- Housing of a hand-set six-way pool-filter valve; 20,000 a year.
- Coordinates: valve axis, lower port faces; front is −y.
- G2 unions: (±55, 0, 0), pump (−36, −115, 141), pool (36, −115, 60), waste (−36, 115, 60). Places (±113.5, 0, 60) stay shut.
- A 173 mm selector plate seals at height 100 on circles of 167 and 26 mm and along 60° radii. It lifts 4 mm; its hub bore is 20.6 mm.
- Sectors anticlockwise, the first centred on +x: from filter, blind, waste, to filter (two), pool.
- Cover joint at height 186: spigot 180.4 mm (first 4 mm: 185.4), O-ring cord 3.55 mm, ten M6 screws on 207 mm from 90°.
- Air plug G1/4 (−98.5, 0, 141); sight glass G3/4 (−83, 65, 60); later gauge (98.5, 0, 141).
- 3.5 bar, possibly on one side of a divider; 6.4 kN onto the seat.
- The shop cannot mould threads or 8 mm walls.

Ports and sockets on four sides and five chambers call for one ABS injection moulding with four slides. The chambers open upward with 0.5° of draft; the threads are tapped afterwards.

The cup's wall is about 4.5 mm: 0.35 × 91 / 4.5 = 7 MPa of hoop stress. Dividers are 4 mm wide at the seat. Unpropped over 64 mm they would reach 45 MPa with pressure on one side, so 2 mm ties brace them in three chambers. Their ends have 2 mm corner radii. Seventy-two gussets carry the cup's wall down to the drum.

A pilot of 20.2 × 14 mm on the hub centres the plate, with more than 7 mm of its straight part still engaged when it lifts. The mouth is 186 mm across, which leaves 2.8 mm for the 3.55 mm cord, and a tapered lead-in guides the ring.

Slots core the port collars, which would otherwise be 8.5 mm thick. The flange is scalloped between its screw lugs and cored from the joint.

The model, in build123d:

```python
"""Body."""

from math import cos, radians, sin, tan
from build123d import *

WALL = 4
RIB = 3
WEB = 2
DRAFT = 0.5
LEAN = tan(radians(DRAFT))
DRUM_Z, CUP_Z, FLANGE_Z, JOINT_Z = 25.5, 89, 174, 186
LOW_Z = 60
PUMP_Z = 141
MOAT_Z = 91.7
SEAT_Z = 100
DRUM_R, CUP_R, RIM_R = 85, 95, 96
CUP_WALL = 4.4
HUB_R, CHAMBER_R, SEAT_R, LAND = 17.5, 81.5, 86, 4  # the seat's hub, both edges of its ring, its width on a divider
CORNER_R = 2  # where a divider meets hub and drum
PILOT_D, PILOT_H = 20.2, 14  # on the hub; it centres the plate, seated or lifted
CHAMBERS = [(-30, 30, None), (30, 90, 51), (90, 150, 42), (150, 270, None), (270, 330, 42)]
SIDE_X, END_Y, PORT_X, BOTTOM_X = 113.5, 115, 36, 55
PORT_D, PORT_L, THROAT_D, BLEND = 74, 28, 50, 0.8
PORT_TAP, PORT_DEPTH, PORT_CONE = 26, 29.5, 63  # a union's O-ring seats in the cone at the thread's mouth
PORT_SLOTS, PORT_SLOT_R = 8, (32.7, 35.4)
NECK_D, THROAT_END, LOW_WEB_R = 64.5, 70, 82.2  # the last is the outside of the web round the pool and waste throats
SADDLE, SADDLE_L = (-180 / PORT_SLOTS, 90), 6  # over this arc a collar runs on to the wall
SIDE_L, SIDE_BORE = 40, 66
SLEEVE_D = 62.5  # round a port's bore, inside the body
GUSSETS, GUSSET_R, GUSSET_Z = 72, 89, 112  # they cross the moat, pass the plate's rim and run out on the cup's wall
BRACE, BRACE_Z = 210, 50  # a knee ties the double chamber's wall to its floor and the hub
BRANCH_D, BRANCH_L, BRANCH_X, BRANCH_Y = 41, 30, 83, 65
SLOT_DEPTH = 22  # in the branch's wall
BOSS_D, BOSS_X = 19, 98.5
LABEL_Z, LABEL_H, LABEL_ARC, LABEL_R = 109, 15, 22, 95.7
MOUTH_R = 93
MOUTH_DEPTH = 8.4
LEAD_W, LEAD_H = 1, 2.8  # its 20 degree lead-in
BOLTS, BOLT_R, BOLT_HOLE = 10, 103.5, 6.6
LUG_R, LUG_FLANK, VALLEY_R, SEAM = 9, 40, 22, 0.6
SKIRT, BOLT_BOSS, POCKET_R = 2.3, 12, 96
NUT_NOTCH = (8.6, 10.4, 5.5)
INDEX_W = 5.5
INDEX_Y = 93
INDEX_DOWN = 9
G2 = 59.61
G2_CORE = 57
G14 = 13.16
G14_CORE = 11.8
G34 = 26.44
G34_CORE = 24.5
GLAND_D, GLAND_H = 16.8, 1.2  # a lip on the boss rings the plug's O-ring and stops its collar
PLUG_L = 8.5
G14_SINK = 13.7
BRANCH_TAP = 13.5
BRANCH_DEPTH = 17
SEAL_BORE = 18
PORTS = {
    "pump": (Plane((-PORT_X, -END_Y, PUMP_Z), (1, 0, 0), (0, 1, 0)), PORT_L, 55),
    "pool": (Plane((PORT_X, -END_Y, LOW_Z), (-1, 0, 0), (0, 1, 0)), PORT_L, 79),
    "waste": (Plane((-PORT_X, END_Y, LOW_Z), (1, 0, 0), (0, -1, 0)), PORT_L, 79),
    "to filter": (Plane((-BOTTOM_X, 0, 0), (1, 0, 0), (0, 0, 1)), 35, PORT_DEPTH + RIB),
    "from filter": (Plane((BOTTOM_X, 0, 0), (-1, 0, 0), (0, 0, 1)), 35, PORT_DEPTH + RIB),
}
SIDES = [Plane((side * SIDE_X, 0, LOW_Z), (0, 1, 0), (-side, 0, 0)) for side in (-1, 1)]
BLEED = Plane((-BOSS_X, 0, PUMP_Z), (0, 0, 1), (-1, 0, 0))
GAUGE = Plane((BOSS_X, 0, PUMP_Z), (0, 0, 1), (1, 0, 0))
BRANCH = Plane((-BRANCH_X, BRANCH_Y, LOW_Z), (0, 0, 1), (-1, 0, 0))
JOINT = Plane((0, 0, JOINT_Z), (1, 0, 0), (0, 0, -1))
BOLT_PLACES = list(PolarLocations(BOLT_R, BOLTS, 90))


def outline(*corners, on=Plane.XZ):
    """A sketch through corners (a, b), or (a, b, radius) where rounded."""
    with BuildSketch(on) as sketch:
        Polygon(*[c[:2] for c in corners], align=None)
        for a, b, radius in (c for c in corners if len(c) == 3):
            fillet(sketch.vertices().sort_by_distance((a, b))[0], radius)
    return sketch.sketch


def turned(*corners):
    """A solid of revolution about z through corners (r, z)."""
    with BuildPart() as solid:
        revolve(outline(*corners), Axis.Z)
    return solid.part


def rod(d, length, taper=0):
    """A round along z that narrows by taper degrees a side."""
    return turned((0, 0), (d / 2, 0), (d / 2 - abs(length) * tan(radians(taper)), length), (0, length))


def polar(r, angle):
    return r * cos(radians(angle)), r * sin(radians(angle))


def sector(inner, outer, start, end, inset, corner):
    """A sector of a ring, with its straight sides set in and its corners rounded."""
    with BuildSketch() as sketch:
        with Locations(Rot(Z=start)):
            Circle(outer)
            Circle(inner, mode=Mode.SUBTRACT)
        for angle in (start + 90, end - 90):
            split(bisect_by=Plane(polar(inset, angle), z_dir=polar(1, angle)))
        fillet(sketch.vertices(), corner)
    return sketch.sketch


def star(inset=0, valley_r=VALLEY_R):
    """The flange: lugs with scallops between them."""
    flank, half = BOLT_R * cos(radians(LUG_FLANK)) + LUG_R - inset, 180 / BOLTS
    tip = flank / cos(radians(LUG_FLANK)), LUG_R - inset
    valley = flank / cos(radians(LUG_FLANK - half)), valley_r
    return outline(*[(*polar(r, 90 + k * half), corner) for k, (r, corner) in enumerate([tip, valley] * BOLTS)], on=Plane.XY)


def flange_pockets(rim, valley_r):
    """Core a flange from the joint; two ribs tie each screw's boss to the rim"""
    with BuildSketch() as sketch:
        add(star(SKIRT, valley_r))
        with Locations(BOLT_PLACES):
            Rectangle(2 * BOLT_BOSS, BOLT_BOSS, mode=Mode.SUBTRACT)
            with Locations((-BOLT_BOSS, 0)):
                Rectangle(BOLT_BOSS, BOLT_BOSS - 2 * RIB)
        Circle(rim, mode=Mode.SUBTRACT)
        fillet([v for v in sketch.vertices() if Vector(v).length < rim + 0.01 and abs(v.Y) > 1], 0.7)
    return sketch.sketch


def shell():
    """The outside of drum and cup."""
    return turned((0, DRUM_Z), (DRUM_R - (CUP_Z - DRUM_Z) * LEAN, DRUM_Z, 2.5), (DRUM_R, CUP_Z), (CUP_R, CUP_Z, 4), (RIM_R, JOINT_Z), (0, JOINT_Z))


def boss(length):
    """A port's outside, along z from its face."""
    return turned((0, 0), (PORT_D / 2, 0, 1), (PORT_D / 2 + length * LEAN, length), (0, length))


def collar(length):
    with BuildPart() as solid:
        add(boss(length + SADDLE_L))
        with BuildSketch(Plane.XY.offset(length)):
            Circle(PORT_D)
            add(sector(THROAT_D / 2, PORT_D, *SADDLE, -0.5, 1), mode=Mode.SUBTRACT)
        extrude(amount=SADDLE_L, mode=Mode.SUBTRACT)
    return solid.part


def port_slots(name):
    """They pass through the collar, or end on the wall behind it."""
    face, length, _ = PORTS[name]
    with BuildPart() as slots:
        with BuildSketch(face), PolarLocations(0, PORT_SLOTS, SADDLE[0]):
            add(sector(*PORT_SLOT_R, 0, 360 / PORT_SLOTS, 0.7, 0.6))
        extrude(amount=length + SADDLE_L, taper=DRAFT)
        add(face * collar(length), mode=Mode.INTERSECT)
        add([shell(), *[side * boss(SIDE_L) for side in SIDES]], mode=Mode.SUBTRACT)
    return slots.part


def side_bore(face):
    """The hollow of a blind side port"""
    with BuildPart() as bore:
        add(face * rod(SIDE_BORE, SIDE_L, DRAFT))
        add([shell(), *sleeves()], mode=Mode.SUBTRACT)
    return bore.part


def sleeves():
    """The walls that stay round the ends of the bottom ports, inside the body"""
    return [PORTS[name][0] * rod(SLEEVE_D, PORT_DEPTH + RIB, DRAFT) for name in ("to filter", "from filter")]


def port_bore(name):
    """A port as moulded: cone, tapping bore and throat."""
    face, _, reach = PORTS[name]
    mouth, depth = G2_CORE / 2 + 0.15, PORT_DEPTH if "filter" in name else reach
    with BuildPart() as bore:
        add(face * turned((0, 0), (PORT_CONE / 2, 0), (mouth, PORT_CONE / 2 - mouth), (mouth - depth * LEAN, depth), (0, depth)))
        # The pump port has no web round its throat, since the tap must run out into the cup
        if name in ("pool", "waste"):
            add(rod(2 * LOW_WEB_R, JOINT_Z, -DRAFT), mode=Mode.SUBTRACT)
        add(face * rod(THROAT_D + 2 * PORT_DEPTH * LEAN, reach, DRAFT))
        # Half of the pool's and the waste's core goes on and opens a window in the tie
        with Locations(face.offset(THROAT_END)):
            Box(PORT_D, PORT_D, PORT_D, align=(Align.MAX, Align.CENTER, Align.MIN), mode=Mode.SUBTRACT)
    return bore.part


def branch_slots():
    """Four slots core the wall of the sight glass's branch"""
    with BuildPart() as room:
        with BuildSketch(BRANCH):
            add([sector(G34 / 2 + 2.6, BRANCH_D / 2 - SKIRT, angle - 45, angle + 45, 1.2, 0.6) for angle in range(0, 360, 90)])
        extrude(amount=-SLOT_DEPTH, taper=DRAFT)
        add([PORTS["waste"][0] * rod(SLEEVE_D, END_Y, DRAFT), rod(2 * DRUM_R - 1, SEAT_Z)], mode=Mode.SUBTRACT)
    return room.part


def nut_notch():
    """Room for the nut behind the pump port; it cuts the collar's outer skin only"""
    with BuildPart() as room, Locations(BOLT_PLACES[4].position + (0, 0, FLANGE_Z)):
        Box(*NUT_NOTCH, align=(Align.CENTER, Align.CENTER, Align.MAX))
    return room.part


def upright_rib(angle, foot, top, width):
    """The section of a rib that runs out from the axis."""
    root = width / 2 + (top - foot) * LEAN
    return outline((-root, foot), (root, foot), (width / 2, top), (-width / 2, top), on=Plane.YZ.rotated((0, 0, angle)))


def chambers():
    """Five chambers under the seat, less the ties and the knee"""
    with BuildPart() as room:
        for start, end, tie in CHAMBERS:
            with BuildSketch(Plane.XY.offset(SEAT_Z), mode=Mode.PRIVATE) as plan:
                add(sector(HUB_R, CHAMBER_R, start, end, LAND / 2, CORNER_R))
                if tie:
                    with PolarLocations(tie, 1, (start + end) / 2):
                        Rectangle(WEB, CHAMBER_R, mode=Mode.SUBTRACT)
                    fillet(plan.vertices(Select.LAST), 0.8)
            extrude([-face for face in plan.sketch.faces()], SEAT_Z - DRUM_Z - WALL, taper=DRAFT)
        add(sleeves(), mode=Mode.SUBTRACT)
        with BuildPart(mode=Mode.SUBTRACT):
            extrude(upright_rib(BRACE, DRUM_Z, SEAT_Z, SKIRT), DRUM_R)
            add(turned((0, BRACE_Z), (BOTTOM_X, BRACE_Z, 25), (DRUM_R, SEAT_Z), (0, SEAT_Z)), mode=Mode.SUBTRACT)
    return room.part


def ring(outside, bore, height):
    with BuildPart() as solid:
        with BuildSketch():
            Circle(outside / 2)
            Circle(bore / 2, mode=Mode.SUBTRACT)
        extrude(amount=height)
    return solid.part


tapped = True

inside, pilot, tip = CUP_R - CUP_WALL, PILOT_D / 2, SEAT_Z + PILOT_H
with BuildPart() as body:
    # Drum and cup, their bosses, and the flange
    add(shell())
    add([face * boss(SIDE_L) for face in SIDES])
    fillet(body.edges(Select.NEW), BLEND)
    add(BRANCH * turned((0, 0), (BRANCH_D / 2, 0, 1), (BRANCH_D / 2 + BRANCH_L * LEAN, -BRANCH_L), (0, -BRANCH_L)))
    add([face * rod(BOSS_D, -5, -25) for face in (BLEED, GAUGE)])
    add(BLEED * ring(BOSS_D, GLAND_D, GLAND_H))
    extrude(Pos(Z=FLANGE_Z) * star(), JOINT_Z - FLANGE_Z, taper=DRAFT)
    chamfer(body.edges().group_by(Axis.Z)[-1], SEAM)
    # Collars and necks meet the wall without a blend
    for face, length, reach in PORTS.values():
        add([face * collar(length), face.offset(length) * rod(NECK_D, reach - length, DRAFT)])
    # The raised field of the warning label
    with BuildSketch(Plane.XZ.rotated((0, 0, 180 - LABEL_ARC / 2))), Locations((LABEL_R, LABEL_Z)):
        Rectangle(WEB, LABEL_H, align=(Align.MAX, Align.MIN))
    revolve(axis=Axis.Z, revolution_arc=LABEL_ARC)
    # Index rib, which the cover's mark lines up with
    with Locations((-PORT_X, -INDEX_Y, JOINT_Z)):
        Box(INDEX_W, RIB, INDEX_DOWN, align=(Align.CENTER, Align.MIN, Align.MAX))
    # The cup, with the O-ring's rebate in its mouth and a moat with gussets round the seat
    with BuildPart(mode=Mode.SUBTRACT):
        revolve(outline((0, SEAT_Z), (SEAT_R, SEAT_Z), (SEAT_R + 0.1, MOAT_Z), (inside - 0.1, MOAT_Z), (inside + 0.7, JOINT_Z - MOUTH_DEPTH),
                        (MOUTH_R - 0.06, JOINT_Z - MOUTH_DEPTH), (MOUTH_R, JOINT_Z - LEAD_H), (MOUTH_R + LEAD_W, JOINT_Z), (0, JOINT_Z)), Axis.Z)
        with BuildPart(mode=Mode.PRIVATE) as gusset:
            extrude(upright_rib(0, CUP_Z, GUSSET_Z, RIB), CUP_R)
            add(turned((CHAMBER_R, CUP_Z), (CUP_R, CUP_Z), (inside + 0.2, GUSSET_Z), (GUSSET_R, SEAT_Z, RIB), (CHAMBER_R, SEAT_Z)),
                mode=Mode.INTERSECT)
        with PolarLocations(0, GUSSETS):
            add(gusset.part, mode=Mode.SUBTRACT)
    add(chambers(), mode=Mode.SUBTRACT)
    # The pilot, and the core that hollows it and the hub
    add(turned((0, SEAT_Z), (pilot, SEAT_Z), (pilot - PILOT_H * LEAN, tip - 2), (pilot - 1.5, tip), (0, tip)))
    add([Pos(Z=DRUM_Z) * rod(2 * (HUB_R - RIB), SEAT_Z - WALL - DRUM_Z, DRAFT),
         Pos(Z=SEAT_Z - WALL) * rod(PILOT_D - 2 * RIB, PILOT_H, 1)], mode=Mode.SUBTRACT)
    add([*map(port_bore, PORTS), *map(port_slots, PORTS), *map(side_bore, SIDES)], mode=Mode.SUBTRACT)
    # The gauge boss stays blind; the sight glass's branch has a ledge for the seal and a cored wall
    add([BLEED * rod(G14_CORE, -PLUG_L, DRAFT), GAUGE * rod(G14_CORE, -RIB, DRAFT), BRANCH * rod(G34_CORE, -BRANCH_DEPTH, DRAFT),
         BRANCH * rod(SEAL_BORE, -BRANCH_L, DRAFT)], mode=Mode.SUBTRACT)
    add([branch_slots(), nut_notch()], mode=Mode.SUBTRACT)
    add([Pos(Z=FLANGE_Z) * place * rod(BOLT_HOLE, JOINT_Z - FLANGE_Z, -DRAFT) for place in BOLT_PLACES], mode=Mode.SUBTRACT)
    extrude(JOINT * flange_pockets(POCKET_R, 1), JOINT_Z - FLANGE_Z - WALL, taper=DRAFT, mode=Mode.SUBTRACT)
    if tapped:
        bleed = turned((0, 0), (G14_SINK / 2, 0), (G14 / 2, (G14 - G14_SINK) / 2), (G14 / 2, -PLUG_L), (0, -PLUG_L))
        add([BLEED * bleed, BRANCH * rod(G34, -BRANCH_TAP), *[face * rod(G2, PORT_TAP) for face, *_ in PORTS.values()]], mode=Mode.SUBTRACT)

result = body.part
```
